A wire feeder rides on the side of a welding robot's upright ram. It is bolted to a 20 thick insulating slab, and this part carries the slab on the ram.

- Ram: steel hollow section, 140 wide on this side, wall 4, closed behind. Brackets begin 160 above the feeder's middle.
- Feeder's foot: 100 wide, 224 high, at welding voltage. Metal that is joined to the ram must stay at least 10 from it.
- Feeder's own screws: four M6, 20 long, at ±100 up and down and ±38 across. They pass through the foot, 8 thick, into threads that go right through the slab, and are at welding voltage too.
- The slab must come off from the front.
- Feeder, hoses and cables weigh about 15 kg; their weight acts some 130 out from the ram.
- The ram's lift shakes it at every start and stop.

Yearly need: 24.

The ram's wall is 4 mm, four turns of an M6 thread, and nobody can hold a nut inside it. So a thicker plate is welded on to carry the threads: S235, laser-cut, 12 thick.

The voltage sets its length. The slab's screws are joined to the ram, so they must stay clear of the feeder's foot, which ends 112 from the middle. I put four M6 threads at ±130 up and down and ±30 across. With a 12 mm washer under each head, 12 mm remain to the foot. The plate is then 290 high, which stops 15 below the brackets, and 100 wide, which leaves 20 of ram on each side for the weld. Its corners are rounded by 8.

Behind the slab the feeder's own screws set the gap. At 20 long they go 20 - 8 = 12 into the slab and end 8 from this plate, 2 less than the voltage asks. So I have asked the feeder's designer for M6 screws 16 long: they go 16 - 8 = 8 in, and 12 remain. Eight turns of thread are enough there, as 150 N at 130 mm over a height of 200 pulls the upper two with about 98 N together. With those this plate needs no recess behind them. They are not agreed yet, and with the 20 long ones the gap is missed, so the feeder must not be mounted before the 16 long ones are there.

The load is small: 150 N at 130 mm over a height of 260 pulls the upper pair with about 75 N.

The model, in FreeCAD:

```python
"""Feeder pad."""

import FreeCAD as App
import Part
from FreeCAD import Vector

FEEDER_PAD = (100, 290, 12)
FEEDER_PAD_SCREWS = (60, 260)


def grid(dx, dy, x=0, y=0):
    return [(x + i * dx / 2, y + j * dy / 2) for i in (-1, 1) for j in (-1, 1)]


def plate(w, h, t, *holes, r=0):
    """A rectangular plate about its middle plane; holes are (points, diameter)."""
    piece = Part.makeBox(w, h, t, Vector(-w / 2, -h / 2, -t / 2))
    if r:
        # the upright corner edges are centred on the middle plane
        corners = [e for e in piece.Edges if abs(e.CenterOfMass.z) < 1e-6]
        piece = piece.makeFillet(r, corners)
    for points, d in holes:
        for x, y in points:
            piece = piece.cut(Part.makeCylinder(d / 2, t, Vector(x, y, -t / 2)))
    return piece


result = plate(*FEEDER_PAD, (grid(*FEEDER_PAD_SCREWS), 6), r=8)
Part.show(result)
```
